This part clamps a robot's forearm reducer into the elbow housing, closes the housing's nose and holds the seal round the turning hub. The datum is the front of the reducer's 170 mm flange, on the roll axis. The nose's face lies 0.1 mm behind it, so that the screws clamp the flange; liquid gasket fills that gap. The reducer has a spigot 140 mm across and 4 high, and an output 112 mm across that ends 5 mm ahead. Nine M6 screws on a 158 mm circle, every 30° from −30° to 210°, pass through it into the housing; a 6 mm pin hole lies on that circle at 165°. Below, the nose is open to a radius of 46 mm about a point 50 mm under the axis. The nose's outline has radii of 90 mm about the axis and 62 mm about a point 45 mm below. The seal is 100 × 120 × 10. The hub turns 23 mm ahead of the datum. A zero marker with two M4 screws, 18 mm apart, sits at 180°, 86 mm from the axis and 12 mm ahead. Tilting moment: up to 800 N m. 300 a year.

One plate can clamp, seal and cover, if it is thick enough for the seal. It is 22 mm thick, 1 mm short of the hub, and milled from 6061-T6 plate on both faces.

Its outline follows the nose: radius 88 mm about the axis and 60 mm about a point 45 mm below. That leaves 9 mm of land under the lower opening. A 140 mm recess in the back centres the ring on the reducer's spigot. In front, a 120 mm bore, 12 mm deep, takes the seal against a shoulder, with a 115 mm passage for the output behind it.

The nine screws bear on 13 mm of metal, in counterbores 9 mm deep, so no head stands toward the hub. Their circle is open below, so the moment pulls hardest on the two lowest. The middle of the nine is 24 mm above the axis; these two lie 63.5 mm under it and 68.4 mm aside. The squared distances of all nine sum to 16 670 mm² in height and 34 330 mm² across, so each of the two takes up to 800 000 N mm × √((63.5/16 670)² + (68.4/34 330)²) = 3.4 kN. The screws are of class 12.9; even an M6 screw of class 8.8 would clamp with about 9 kN, so the flange stays shut. A blind reamed hole at 165° takes the pin that fixes the ring's angle, and a milled flat with two M4 threads seats the marker.

The model, in OpenSCAD:

```openscad
// J4 ring, round the forearm's roll axis (J4).
//
// It is drawn in the elbow's frame: x points ahead along the roll axis, and z up. The brief's datum is at (176, 0, 130),
// and its angles run from +y toward +z.

$fn = 96;
FINE = 360;  // facets of the large circles
eps = 0.01;

ELBOW_OFFSET = 130;
LEAD_IN = 0.5;
DOWEL_D = 6;
DOWEL_LENGTH = 16;
J4_OUTPUT = [[112, 8], [128, 14], [106, 22]];
J4_CASE = [[140, 5], [170, 15], [140, 40], [90, 45]];
ELBOW_FRONT = 176;
J4_RING = [[0, 85, 60], [0, 130, 88]];
J4_RING_THICK = 22;
// the ring's screws go through the J4 reducer's flange; a diamond pin clocks that flange in the elbow, and one the ring on it
RING_R = 79;
RING_DOWEL_ANGLES = [15, 165];
J4_FACE = 181;
J4_SEAL = [100, 120, 10];
J4_SEAL_BACK = 186;
J4_MARK_X = 188;
J4_MARK_Y = -86;
J4_MARK = [18, 28, 5];

J4_FLANGE_THICK = J4_CASE[1][1] - J4_CASE[0][1];
RING_X = ELBOW_FRONT + J4_RING_THICK;

// M6 ring screws
RING_SCREW_CLEARANCE = 6.6;
RING_SCREW_COUNTERBORE = 11;
RING_SCREW_GRIP = 23;
under_heads = RING_SCREW_GRIP - J4_FLANGE_THICK;

// M4x12 mark screws
MARK_SCREW_D = 4;
MARK_SCREW_PITCH = 0.7;
MARK_SCREW_LENGTH = 12;

// The tools cut down from z = 0.
module bore(d, depth)
    rotate_extrude()
        polygon([[0, eps], [d / 2 + LEAD_IN, eps], [d / 2 + LEAD_IN, 0],
                 [d / 2, -LEAD_IN], [d / 2, -depth], [0, -depth]]);

module ream(d, depth) {
    drill_d = d - 0.2;
    deep = depth + 1.5;
    rotate_extrude()
        polygon([[0, eps], [d / 2 + LEAD_IN, eps], [d / 2 + LEAD_IN, 0],
                 [d / 2, -LEAD_IN], [d / 2, -depth], [drill_d / 2, -depth],
                 [drill_d / 2, -deep], [0, -deep - 0.3 * drill_d]]);
}

module tap(d, depth, pitch) {
    drill_d = d - pitch;
    deep = depth + 2.5 * pitch;
    rotate_extrude()
        polygon([[0, eps], [d / 2, eps], [d / 2, -depth], [drill_d / 2, -depth],
                 [drill_d / 2, -deep], [0, -deep - 0.3 * drill_d]]);
}

// Sketch x, y and height become y, z and x.
module along_x() rotate([90, 0, 90]) children();

module blank()
    along_x()
        translate([0, 0, ELBOW_FRONT])
            linear_extrude(J4_RING_THICK)
                hull()
                    for (c = J4_RING)
                        translate([c[0], c[1]]) circle(c[2], $fn = FINE);

module ring_cuts()
    translate([0, 0, ELBOW_OFFSET]) along_x() {
        // seal seat
        translate([0, 0, RING_X])
            bore(J4_SEAL[1], RING_X - J4_SEAL_BACK, $fn = FINE);

        // the J4 motor goes in where the other three would be
        for (k = [0 : 8])
            rotate(-30 + 30 * k) translate([RING_R, 0, ELBOW_FRONT]) {
                translate([0, 0, under_heads])
                    cylinder(d = RING_SCREW_COUNTERBORE, h = J4_RING_THICK - under_heads + eps);
                translate([0, 0, -0.5])
                    cylinder(d = RING_SCREW_CLEARANCE, h = under_heads + 1);
            }

        // passage for the output
        translate([0, 0, J4_FACE - 1])
            cylinder(d = J4_OUTPUT[0][0] + 3, h = J4_SEAL_BACK - J4_FACE + 1 + eps, $fn = FINE);

        // spigot and dowel in the rear face
        translate([0, 0, ELBOW_FRONT]) mirror([0, 0, 1]) {
            bore(J4_CASE[0][0], J4_CASE[0][1] - 0.5, $fn = FINE);
            rotate(RING_DOWEL_ANGLES[1]) translate([RING_R, 0, 0])
                ream(DOWEL_D, DOWEL_LENGTH / 2);
        }
    }

module mark_cuts()
    translate([J4_MARK_X, J4_MARK_Y, ELBOW_OFFSET]) rotate([90, 0, 0]) {
        // flat for the mark
        translate([-(J4_RING_THICK + 16) / 2, -25, 0])
            cube([J4_RING_THICK + 16, 50, 4]);
        for (v = [-9, 9])
            translate([0, v, 0])
                tap(MARK_SCREW_D, ceil(MARK_SCREW_LENGTH - J4_MARK[2] + 1.5 * MARK_SCREW_PITCH), MARK_SCREW_PITCH);
    }

difference() {
    blank();
    ring_cuts();
    mark_cuts();
}
```
